- Keeps the front contact of an AAA holder in place, and lets only a cell's nub touch it. A reversed cell must not connect.
- Datum: cell axis, mid-holder, nub toward −x, mm.
- Contact plate: face at x −23.4, top at z 2.9; its pip, 2.4 across, reaches x −22.8.
- Nub: up to 3.8 across, at least 0.8 long, resting on the pip. The cell goes in from above and can yield rearward on its spring by about 0.6.
- Front wall: ABS, x −25.6 to −27, top at z 6.6. It has a slot 5.2 × 1.2 at z 3.8 and a hole of 1.2 at y −4.6, z 5.2.
- Side guides at y ±4.7, up to z 4.4.
- Load: a reversed cell pushes with up to 6.4 N.
- Pressed in by a child; no glue. 20,000 a year.

The pip stands 0.6 mm proud, so a 1 mm apron in front of the plate puts it 0.4 mm out of reach of a flat cell end. An opening 4.7 mm wide lets the nub through. It is closed at the top, so the nub must pass down behind the apron first. A hollow sloped at 25° in the rear face leads it down and pushes the cell back the 0.4 mm it needs.

I mould it in ABS. A bar, 11.2 mm wide and 2 mm high, bridges from the apron to the front wall. A flat key under it runs close above the contact, which then cannot climb out, and enters the slot, with ribs that are crushed by 0.1 mm, so it holds without glue. The pin has only 0.03 mm of press: it steadies the piece, and more might split the corner of the wall. A reversed cell pushes the keeper further onto its seat.

CAD program (CadQuery, mm):

```python
"""Contact keeper. Covers the plus contact; its apron lets only the cell's nub through. Drawn in the holder's coordinates."""

import cadquery as cq

PRESS, SLIP, CRUSH_W = 0.1, 0.15, 0.35  # interference over crush ribs, play between the ribs, and their width
NUB_D = 3.7
HOLDER_L = 54
HOLDER_WALL = 1.4
END_TOP = 6.6
BAY = HOLDER_L / 2 - HOLDER_WALL
CHEEK_Y = 4.7
KEY_W, KEY_H, KEY_Z, PIN_D, PIN_AT = 5.2, 1.2, 3.8, 1.2, (-4.6, 5.2)
KEY_RIBS, KEY_RIB_PITCH, KEY_SHORT = 3, 1.8, 0.2  # the ribbed key holds the keeper
PIN_RIBS, PIN_PRESS = 4, 0.03  # the pin only steadies it, and is light enough not to split the corner of the wall
KEEPER_HALF, KEEPER_T, APRON_T, APRON_BOTTOM = 5.6, 2, 1, -2
RAMP_L, RAMP_ANGLE, RAMP_R = 1.8, 25, 7.7  # a hollow in the keeper's rear face leads the cell's nub down, and curves the straight edge above it
PLUS_X = -23.4


def crush_ribs(bore, count, interference):
    """The section of the ribs on a peg: they flatten in the bore, and take up the mouldings' scatter."""
    return (
        cq.Sketch()
        .parray(bore / 2, 0, 360, count)
        .rect(bore / 2, CRUSH_W)
        .reset()
        .circle((bore + interference) / 2, mode="i")
    )


def keeper_ramp():
    """The sloping hollow that pushes a cell back on its spring as the nub goes down behind the keeper."""
    return (
        cq.Workplane("XY", origin=(PLUS_X + APRON_T - RAMP_L, 0, END_TOP))
        .transformed(rotate=(0, -RAMP_ANGLE, 0))
        .workplane(offset=KEEPER_T)
        .moveTo(RAMP_R, 0)
        .circle(RAMP_R)
        .extrude(-END_TOP)
    )


back, reach = PLUS_X + APRON_T, PLUS_X + APRON_T + BAY
key_l = reach + HOLDER_WALL - KEY_SHORT

bar = (
    cq.Workplane("XY", origin=(-BAY, 0, END_TOP - KEEPER_T))
    .box(reach, 2 * KEEPER_HALF, KEEPER_T, centered=(False, True, False))
    .edges("|X and >Z")
    .fillet(0.5)
)
notch = cq.Workplane("XY", origin=(-BAY, 0, END_TOP - KEEPER_T)).box(
    0.9, KEY_W + 0.6, KEEPER_T, centered=(False, True, False)
)

apron = cq.Workplane("XY", origin=(PLUS_X, 0, APRON_BOTTOM)).box(
    APRON_T, 2 * (CHEEK_Y - 0.3), END_TOP - 1 - APRON_BOTTOM, centered=(False, True, False)
)
nub_slot = (
    cq.Workplane("YZ", origin=(back, 0, APRON_BOTTOM))
    .slot2D(-2 * APRON_BOTTOM + NUB_D + 1, NUB_D + 1, 90)
    .extrude(-APRON_T)
)

key = cq.Workplane("YZ", origin=(back, 0, KEY_Z)).rect(KEY_W - SLIP, KEY_H - SLIP).extrude(-key_l)
# Crush ribs round the key
key_ribs = (
    cq.Workplane("YZ", origin=(back, 0, KEY_Z))
    .rect(KEY_W + PRESS, CRUSH_W)
    .extrude(SLIP - key_l)
    .rarray(KEY_RIB_PITCH, 1, KEY_RIBS, 1)
    .rect(CRUSH_W, KEY_H + PRESS)
    .extrude(SLIP - key_l)
)
key_root = cq.Workplane("XY", origin=(0.9 - BAY, 0, KEY_Z)).box(
    reach - 0.9, KEY_W - SLIP, KEEPER_T, centered=(False, True, False)
)

pin_plane = cq.Workplane("YZ", origin=(-BAY, *PIN_AT))
pin = pin_plane.circle((PIN_D - SLIP) / 2).extrude(KEY_SHORT - HOLDER_WALL)
pin_ribs = (
    cq.Workplane("YZ", origin=(-BAY, *PIN_AT))
    .placeSketch(crush_ribs(PIN_D, PIN_RIBS, PIN_PRESS))
    .extrude(KEY_SHORT + SLIP - HOLDER_WALL)
)

result = (
    bar.cut(notch)
    .union(apron.cut(nub_slot))
    .union(key)
    .union(key_ribs)
    .union(key_root)
    .union(pin)
    .union(pin_ribs)
    .cut(keeper_ramp())
)
```
